Driven by a small motor's pinion, this gear turns a toy car's axle at roughly a quarter of motor speed. The axle is plain 2 ±0.015 mm steel wire, 15 mm above the floor. The nylon pinion has 12 teeth, each 0.89 mm thick on the 6 mm pitch circle, module 0.5, a 20° pressure angle, a 7.4 mm tip and a 4.7 mm root diameter, and is 5 mm long. From the pinion's motor end as datum, the gear's flat face sits at 2 mm and the axle can slide 1 mm either way. Children set the centre distance by hand; 15.6 mm is nominal, and 0.2 mm less must not bind. Stall torque at the axle is 4.7 mN·m, the mesh runs dry, and 50,000 gears are needed yearly.

Fifty teeth give 50/12 = 4.17 to 1. The tip diameter is 26 mm, which leaves 2 mm above the floor; more teeth would soon use that up.

The hand-set centres shape the teeth. They are thinned by 0.25 mm for backlash and cut deep, to a 23.1 mm root diameter. The gear's tips meet the pinion's root only at 13 + 2.35 = 15.35 mm. At 15.5 mm the two teeth fill 0.54 + 0.89 = 1.43 mm of the 1.57 mm pitch, which leaves 0.14 mm of backlash. Closing by 0.1 mm takes 2 × 0.1 × tan 20° = 0.07 mm of that, so 15.4 mm still runs, with 0.07 mm left.

A 1.5 mm toothed disc sweeps 3.5 mm as the axle slides, within the pinion's 5 mm. Tooth force is only 4.7/12.5 = 0.38 N, so strength doesn't ask for more width. The grip does: a 2 mm hub lengthens the bore to 3.5 mm. At 1.94 ±0.032 mm it is tight on the wire at both limits.

Acetal runs dry against nylon with little friction. Teeth, hub and bore are moulded in one mould half, so they run true to each other.

The model, in build123d:

```python
"""Spur gear. Its flat face lies on z = 0, 2 mm from the pinion's motor end; the hub points to +z, away from the motor."""

from functools import cache
from math import acos, cos, degrees, pi, radians, sin, tan
from build123d import *

LEAD_IN = 0.3  # chamfer of the bore, at the hub's end
PRESS_BORE = 1.94
DRAFT, ROOT_R = 1, 0.4  # the hub's taper in degrees, and the radius at its foot
MODULE, PRESSURE_ANGLE = 0.5, 20
GEAR_TEETH = 50
GEAR_DEDENDUM = 1.9
GEAR_THINNING = 0.25
TOOTH_ROOT_R = 0.15
GEAR_T, GEAR_HUB_D, GEAR_HUB_H = 1.5, 5.2, 2
UP = (Align.CENTER, Align.CENTER, Align.MIN)


def polar(radius, angle):
    return radius * cos(radians(angle)), radius * sin(radians(angle))


def spur_outline(teeth, dedendum, thinning, shift=0):
    """Involute teeth, the first one on +x; each flank is an arc through three points of the involute."""
    alpha, pitch_r = radians(PRESSURE_ANGLE), MODULE * teeth / 2
    base, tip, root = pitch_r * cos(alpha), pitch_r + MODULE * (1 + shift), pitch_r - MODULE * (dedendum - shift)
    thick = MODULE * (pi / 2 + 2 * shift * tan(alpha)) - thinning
    start = max(base, root)
    radii = (start, (2 * start + tip) / 3, tip)
    halves = [degrees(thick / (2 * pitch_r) + tan(alpha) - alpha - tan(acos(base / r)) + acos(base / r)) for r in radii]
    with BuildSketch() as outline:
        with BuildLine():
            for k in range(teeth):
                a = k * 360 / teeth
                for side in (-1, 1):
                    ThreePointArc(*[polar(r, a + side * half) for r, half in zip(radii, halves)])
                    if start > root:
                        Line(polar(root, a + side * halves[0]), polar(start, a + side * halves[0]))
                RadiusArc(polar(tip, a - halves[2]), polar(tip, a + halves[2]), -tip)
                RadiusArc(polar(root, a + halves[0]), polar(root, a + 360 / teeth - halves[0]), -root)
        make_face()
        fillet(outline.vertices().group_by(lambda corner: round(Vector(corner).length, 3))[0], TOOTH_ROOT_R)
    return outline.sketch


@cache
def make_spur_gear():
    outline = spur_outline(GEAR_TEETH, GEAR_DEDENDUM, GEAR_THINNING)
    with BuildPart() as gear:
        extrude(outline, GEAR_T, dir=(0, 0, 1))
        with Locations((0, 0, GEAR_T)):
            Cone(GEAR_HUB_D / 2, GEAR_HUB_D / 2 - GEAR_HUB_H * tan(radians(DRAFT)), GEAR_HUB_H, align=UP)
        fillet(gear.faces().filter_by(Plane.XY).sort_by(Axis.Z)[1].inner_wires()[0].edges(), ROOT_R)
        with Locations((0, 0, GEAR_T + GEAR_HUB_H)):
            CounterSinkHole(PRESS_BORE / 2, PRESS_BORE / 2 + LEAD_IN, counter_sink_angle=90)
    return gear.part


result = make_spur_gear()
```
